- Shields a cable bundle where it climbs the outside of a robot's lower arm.
- Bundle: 18 mm across, its centre 11.8 mm above the mounting pads, running straight, 1.5 mm to one side of the pads' middle line.
- Pads: two milled faces in one plane, 280 mm apart between centres, each about 114 mm wide across the bundle and 46 mm along it.
- Threads: four M5, 10 mm deep, 47 mm to each side of the pads' middle line and 130 mm each way from the midpoint between the pads.
- Cable clips stand 10 mm beyond each pad's centre, away from the midpoint, and must stay reachable.
- The part goes on after the bundle is laid and clipped.
- Knocks from cartons and a swinging hose; dusty indoor air.
- One per robot, 300 robots a year.

Because the cables are already in place, the duct has to drop over them from outside. A top-hat section does that, with two feet on the pads and an open underside. It is laser-cut from 2 mm S235 and bent on a brake. Plastic trunking would need a base strip under the cables and would take knocks less well.

The inside is 34 mm high. The bundle's top lies at 11.8 + 9 = 20.8 mm, so 13 mm stay free and a dent doesn't reach the cables. The sides lean inward.

The section is 112 mm wide over the feet and stays on the 114 mm pads. Four 5.5 mm holes match the threads. The length of 280 mm ends at the pads' centres, so the clips outside remain open to a key. The bends have an inside radius of 3 mm.

The part in FreeCAD (millimetres):

```python
"""Harness duct."""

import math
import FreeCAD as App
import Part
from FreeCAD import Vector

CLEAR = {3: 3.4, 4: 4.5, 5: 5.5, 6: 6.6, 8: 9, 10: 11, 12: 13.5, 14: 15.5, 20: 22}
ARM_PADS = (345, 625)
Y = Vector(0, 1, 0)

width = ARM_PADS[1] - ARM_PADS[0]
thick = 2
radius = 1.5 * thick
holes = [(leg, along, y, CLEAR[5]) for leg, along in ((0, 9), (4, 15)) for y in (-130, 130)]
line = [Vector(x, 0, z) for x, z in [(-56, 1), (-32, 1), (-24, 35), (24, 35), (32, 1), (56, 1)]]
ways = [(b - a).normalize() for a, b in zip(line, line[1:])]


def skin(offset):
    """Edges and end points of the rounded centre line, moved sideways by offset."""
    bend = radius + thick / 2
    first = line[0] + ways[0].cross(Y) * offset
    last = line[-1] + ways[-1].cross(Y) * offset
    edges = []
    start = first
    for corner, u, v in zip(line[1:-1], ways, ways[1:]):
        half = u.getAngle(v) / 2
        setback = bend * math.tan(half)
        inward = (v - u).normalize()
        along = (u + v).normalize()
        a = corner - u * setback + u.cross(Y) * offset
        m = corner + inward * (bend / math.cos(half) - bend) + along.cross(Y) * offset
        b = corner + v * setback + v.cross(Y) * offset
        edges.append(Part.LineSegment(start, a).toShape())
        edges.append(Part.Arc(a, m, b).toShape())
        start = b
    edges.append(Part.LineSegment(start, last).toShape())
    return edges, first, last


upper, upper_first, upper_last = skin(thick / 2)
lower, lower_first, lower_last = skin(-thick / 2)
right_end = Part.LineSegment(upper_last, lower_last).toShape()
left_end = Part.LineSegment(lower_first, upper_first).toShape()
profile = Part.Face(Part.Wire(upper + [right_end] + lower[::-1] + [left_end]))
profile.translate(Y * (-width / 2))
part = profile.extrude(Y * width)

for leg, along, y, d in holes:
    normal = ways[leg].cross(Y)
    centre = line[leg] + ways[leg] * along + Y * y
    part = part.cut(Part.makeCylinder(d / 2, 2 * thick, centre - normal * thick, normal))

result = part
Part.show(result)
```
